- Blows weld spatter sideways out of a laser beam before it reaches the protective glass.
- It sits on the outside of a 45 mm square frame. The beam runs through the frame's middle, 22.5 mm from the seat, and is up to 12 mm wide.
- The frame is open from side to side over 27 mm. The opening runs from 14 mm above to 10 mm below the line of the fixing threads, which are two M4, 35 mm apart, either side of the beam.
- Air: 6 bar from a 6 mm hose with 4 mm bore. Elbows are stocked from M5 to M16 × 1.5.
- The air should leave as an even curtain, without starving the outer parts.
- Hot spatter nearby. Annual need 300.

The curtain must cover a 12 mm beam. Five holes of 1 mm at 3 mm pitch span 13 mm. Together they have 3.9 mm² against 12.6 mm² in the hose, so pressure builds up behind them and they blow evenly.

All five need one common chamber. I choose the largest elbow, because the core of its M16 × 1.5 thread is 14.5 mm wide and covers every jet. The threaded hole then is the chamber, with no cross-drilling or plugs. It goes 16 mm into a 20 mm block and leaves 4 mm for the jets, long enough to guide the air straight.

The block is 45 mm wide like the frame and 22 mm along the beam, which leaves 3 mm of wall beside the thread. Two M4 screws pass through it from the hose side, with shallow counterbores. It is milled from 6061, which drills cleanly at 1 mm.

The model, in OpenSCAD:

```openscad
/* Air knife, in the laser head's coordinates: the beam runs along -x, at y = -6 and z = 141.
   The block meets the frame at z = 118.5, and its hose side faces -z. The line of the fixing threads is x = -293, and the brief's "above" is +x. */

$fn = 96;
eps = 0.01;

M4_CLEAR = 4.5;  // ISO 273
M4_SINK = 8;
KNIFE_ELBOW = [16, 1.5];  // thread, pitch
BEAM_Z = 141;
BEAM_Y = -6;
HEAD_X = -205;
FOCUS_BLOCK = [50, 38];  // square, long
WINDOW_BLOCK = [45, 30];
JET_FRAME = [45, 62];
BLOCK_SCREWS = 35;
JET_WINDOW = [27, 6, 30];
AIR_KNIFE = [45, 22, 20];
JETS = [1, 5, 3];  // diameter, count, spacing

FOCUS_END = HEAD_X - FOCUS_BLOCK[1];
WINDOW_END = FOCUS_END - WINDOW_BLOCK[1];
KNIFE_X = WINDOW_END - JET_WINDOW[1] - AIR_KNIFE[1] / 2 - 3;
KNIFE_POINTS = [for (side = [1, -1]) [KNIFE_X, BEAM_Y + side * BLOCK_SCREWS / 2]];
JET_BACK = BEAM_Z - JET_FRAME[0] / 2;
KNIFE_BACK = JET_BACK - AIR_KNIFE[2];

SCREW_SINK = 3;
INLET_DEPTH = 10;
JET_DEPTH = 4;

module knife_outline() {
    translate([KNIFE_X, BEAM_Y])
        offset(r = 2) offset(delta = -2)
            square([AIR_KNIFE[1], AIR_KNIFE[0]], center = true);
}

// A hole drilled from the hose side, toward the frame.
module hole(at, d, depth) {
    translate([at[0], at[1], KNIFE_BACK - eps])
        cylinder(d = d, h = depth + eps);
}

module screws() {
    for (at = KNIFE_POINTS) {
        hole(at, M4_CLEAR, AIR_KNIFE[2] + eps);
        hole(at, M4_SINK, SCREW_SINK);
    }
}

// A blind thread has its core drilled four pitches deeper.
module air_inlet() {
    thread = KNIFE_ELBOW[0];
    pitch = KNIFE_ELBOW[1];
    hole([KNIFE_X, BEAM_Y], thread, INLET_DEPTH);
    hole([KNIFE_X, BEAM_Y], thread - pitch, INLET_DEPTH + ceil(4 * pitch));
}

module jets() {
    for (k = [0 : JETS[1] - 1])
        translate([KNIFE_X, BEAM_Y + (k - (JETS[1] - 1) / 2) * JETS[2], JET_BACK - JET_DEPTH - eps])
            cylinder(d = JETS[0], h = JET_DEPTH + 2 * eps);
}

difference() {
    translate([0, 0, KNIFE_BACK])
        linear_extrude(AIR_KNIFE[2])
            knife_outline();
    screws();
    air_inlet();
    jets();
}
```
